Drone arms that plug into the hull are locked by a ring turned by hand, which must pull the arm home, push it out again and stay with the arm; six per aircraft make 900 a year. Along the joint's axis from the end of the hull's stub, the hull side has an M55 x 1.5 external thread up to 14 mm, and the arm side has a 53.2 mm flange from 14 to 17 mm, a 51 mm neck up to 22 mm, and then the arm's tube, 53 mm across and tapering away. A rubber ring in the neck at 18.3 to 20.3 mm stands out to about 51.8 mm and is there to brake the ring against vibration, while rotor thrust bends the joint with 32 N m outdoors in all weathers.

All the work but the grip is done by coaxial faces, so the collar is turned from 6061-T6 and painted outside.

The thread runs for 12 mm, eight turns, and ends in a 4 mm relief, 55.6 mm across, that clears the arm's flange. Behind it a 4 mm lip with a 51.2 mm bore is trapped between flange and tube. Screwed on, it pulls on the flange. Screwed off, it meets the tube's end after 1 mm and jacks the arm out.

If the joint tipped about the flange's edge, the lip would have to hold about 32 / 0.0265 = 1.2 kN. On its narrow contact ring that is some 9 MPa on average.

The same bore squeezes the rubber ring by 0.3 mm all round, which gives the drag. A skirt with a 53.8 mm bore reaches 10 mm over the tube and covers the gap. The outside is 59 mm across, which leaves 2 mm over the thread. On a smooth outside, wet or gloved fingers can slip on the paint before the arm is drawn tight against the rubber ring's drag. So it has a straight knurl of 1 mm pitch, cut 0.4 mm deep from 18 mm along the axis to the collar's end, where the cutting wheels can start; under its grooves, over lip and skirt, at least 2.2 mm of wall remains.

CAD program (CadQuery, mm):

```python
"""Lock collar. Captive between the plug's flange and the arm's root: it draws the arm in, and jacks it out again."""

import cadquery as cq

SOCKET_NOSE = 14
LOCK_THREAD = 55
COLLAR_D, COLLAR_FROM, COLLAR_L = 59, 1, 31
COLLAR_LIP, COLLAR_BORE, COLLAR_SKIRT, COLLAR_RELIEF, COLLAR_RELIEF_D = 4, 51.2, 53.8, 4, 55.6
KNURL_FROM, KNURL_DEPTH, KNURL_GROOVES = 18, 0.4, 185  # straight, 1 mm pitch, for wet or gloved fingers
PLUG_FLANGE = 3
COLLAR_SEAT = SOCKET_NOSE + PLUG_FLANGE


def circles(part, *places):
    """The round edges at these (diameter, z)."""
    return part.edges("%CIRCLE").filter(
        lambda edge: any(abs(2 * edge.radius() - d) + abs(edge.Center().z - z) < 1e-3 for d, z in places)
    )


end, lip = COLLAR_FROM + COLLAR_L, COLLAR_SEAT + COLLAR_LIP
bores = [(LOCK_THREAD, COLLAR_FROM, COLLAR_SEAT - COLLAR_RELIEF), (COLLAR_RELIEF_D, COLLAR_SEAT - COLLAR_RELIEF, COLLAR_SEAT), (COLLAR_BORE, COLLAR_SEAT, lip), (COLLAR_SKIRT, lip, end)]
collar = (
    cq.Workplane("XZ")
    .polyline([(COLLAR_D / 2, end), (COLLAR_D / 2, COLLAR_FROM), *((d / 2, z) for d, *ends in bores for z in ends)])
    .close()
    .revolve(360, (0, 0), (0, 1))
)
collar = circles(collar, (COLLAR_D, COLLAR_FROM), (COLLAR_D, end)).chamfer(1)
collar = circles(collar, (COLLAR_BORE, COLLAR_SEAT), (COLLAR_SKIRT, end), (LOCK_THREAD, COLLAR_FROM)).chamfer(0.2)

groove = KNURL_DEPTH + 0.05  # a 90 degree V that reaches just past the outside
cutter = (
    cq.Workplane("XY", origin=(0, 0, KNURL_FROM))
    .polyline([(0, 0), (groove, -groove), (groove, groove)])
    .close()
    .extrude(end - KNURL_FROM)
    .val()
)
knurl = (
    cq.Workplane("XY")
    .polarArray(COLLAR_D / 2 - KNURL_DEPTH, 0, 360, KNURL_GROOVES)
    .eachpoint(lambda loc: cutter.moved(loc))
)

result = collar.cut(knurl)
```
